Under a robot vacuum, a removable frame keeps the spinning floor roller in and leads its dust up into the bin; the owner takes it off by hand to clear hair. Take the floor below the middle of the roller's axis as datum: x along the axis, y forward, z up, in mm. The roller is 40 across and 148 long, its axis at z 19. Its loose end block, x −89 to −80.5, has its foot at z 10 and must be held up. The roller housing, with walls at y −27 and 23, has four ledges 8 wide with their tops at z 20: two facing forward at y 23.8, x −45 and 14, and two facing outward at x ±78.8, y −20. The bin's mouth is 120 wide with its sill at z 22, and its foam seal needs a face at y −28. Stay 6 mm off the floor. 100,000 a year.

The owner handles this piece often, so it snaps on without screws. It is moulded in ABS, which lets thin hooks bend.

A 2 mm plate lies 8 mm off the floor, with an opening of 151 × 38 mm that clears the roller by 1 mm at its closest. The plate runs on to x −92 to carry the roller's end block.

Behind the opening a ramp 120 mm wide climbs from z 10 to the sill at z 22. Its upright back is the face for the bin's seal.

Four hooks reach up to the ledges. The two in front have square barbs, which can't be pulled straight down. The two at the ends have barbs of 45°, so the rear edge pulls free first, and then the front slides off. Two keys behind the housing stop that slide while the guard is shut. A window under each barb lets the mould form it without a slide.

The model, in CadQuery:

```python
"""Roller guard. The origin lies on the floor, 30 mm forward of the brief's datum: y here is the brief's y less 30."""

import cadquery as cq

DRAFT, STEEP = 0.7, 0.55                      # degrees; the second on the two keys
BELLY_Z = 10
ROLLER_AT = (-30, 19)
TUNNEL_X = 78
TUNNEL_Y = (-57, -7)
TUNNEL_SEAT = 20
MOUTH_X, MOUTH_Z = 60, (22, 38)
SEAL_GAP = 2.2
HOOK_Z = TUNNEL_SEAT                          # ledges on which the guard latches
BIN_Y = -60


def slab(x0, x1, y0, y1, z0, z1, draft=DRAFT):
    """A block, true to size at z0 and narrowing by the draft towards z1."""
    return (
        cq.Workplane("XY", origin=((x0 + x1) / 2, (y0 + y1) / 2, z0))
        .rect(x1 - x0, y1 - y0)
        .extrude(z1 - z0, taper=draft)
    )


def across(points, half):
    """A section in (y, z), drawn out along x to both sides."""
    return cq.Workplane("YZ").polyline(points).close().extrude(half, both=True)


# x, y and turn about z
GUARD_HOOKS = [(-45, TUNNEL_Y[1], 0), (14, TUNNEL_Y[1], 0), (TUNNEL_X, -50, -90), (-TUNNEL_X, -50, 90)]
MOUTH_LAND = BIN_Y + SEAL_GAP - 0.2
GUARD_GAP = 19                                # half the guard's opening
GUARD_Z = BELLY_Z - 2


def ramp(less):
    y, back, top, foot = ROLLER_AT[0] - GUARD_GAP - 1.5 * less, MOUTH_LAND, MOUTH_Z[0] - less, BELLY_Z - less
    section = [(y, foot), (back + 1.5 - less, top), (back - less, top), (back - less - 0.15, foot)]
    return across(section, 70).intersect(slab(less - MOUTH_X, MOUTH_X - less, -70, 0, foot, top + 1))


def hook_windows():
    """They leave square barbs in front, and barbs of 45 degrees behind: the guard's rear edge pulls down, then its front slides off."""
    slope = across([(-1, 0), (2, 0), (2, HOOK_Z - 1.15), (0, HOOK_Z + 0.85), (-1, HOOK_Z + 0.85)], 4)
    square, sloped = (slab(-3.4, 3.4, -0.7, 1.1, GUARD_Z - 1, HOOK_Z + top) for top in (0.05, 1))
    return 2 * [square] + 2 * [sloped.intersect(slope)]


def make_roller_guard():
    y, back = ROLLER_AT[0], BIN_Y + 0.7
    guard = (
        slab(-92, TUNNEL_X - 0.2, back, TUNNEL_Y[1] + 2.5, GUARD_Z, BELLY_Z, 0)
        .edges("|Z").fillet(2)
        .union(slab(0, TUNNEL_X + 2.5, -55, -45, GUARD_Z, BELLY_Z, 0))
        .cut(slab(-75.5, 75.5, y - GUARD_GAP, y + GUARD_GAP, GUARD_Z, BELLY_Z, 0).edges("|Z").fillet(2))
    )

    # the ramp up to the bin's mouth; the mouth's seal bears on its back
    guard = guard.union(ramp(0)).cut(ramp(2))

    # two keys behind the housing keep the front barbs on their ledges; their lead-in draws the guard back as it shuts
    wall = TUNNEL_Y[0] + 0.05
    key = across(
        [(wall, BELLY_Z), (wall, BELLY_Z + 1.5), (wall - 1.3, BELLY_Z + 4.5), (wall - 2.1, BELLY_Z + 4.5), (wall - 2.2, BELLY_Z)],
        70,
    ).intersect(slab(MOUTH_X + 1.5, MOUTH_X + 5.5, -70, 0, BELLY_Z, BELLY_Z + 5, STEEP))
    guard = guard.union(key).union(key.mirror("YZ"))

    hook = across(
        [(0.2, GUARD_Z), (2.4, GUARD_Z), (2.2, HOOK_Z + 3), (1.3, HOOK_Z + 3), (0.2, HOOK_Z + 1)], 4
    ).intersect(slab(-3.15, 3.15, -1, 4, GUARD_Z, HOOK_Z + 4))
    for (hook_x, hook_y, turn), window in zip(GUARD_HOOKS, hook_windows()):
        placed_hook, placed_window = (
            body.rotate((0, 0, 0), (0, 0, 1), turn).translate((hook_x, hook_y, 0)) for body in (hook, window)
        )
        guard = guard.union(placed_hook).cut(placed_window)
    return guard


result = make_roller_guard()
```
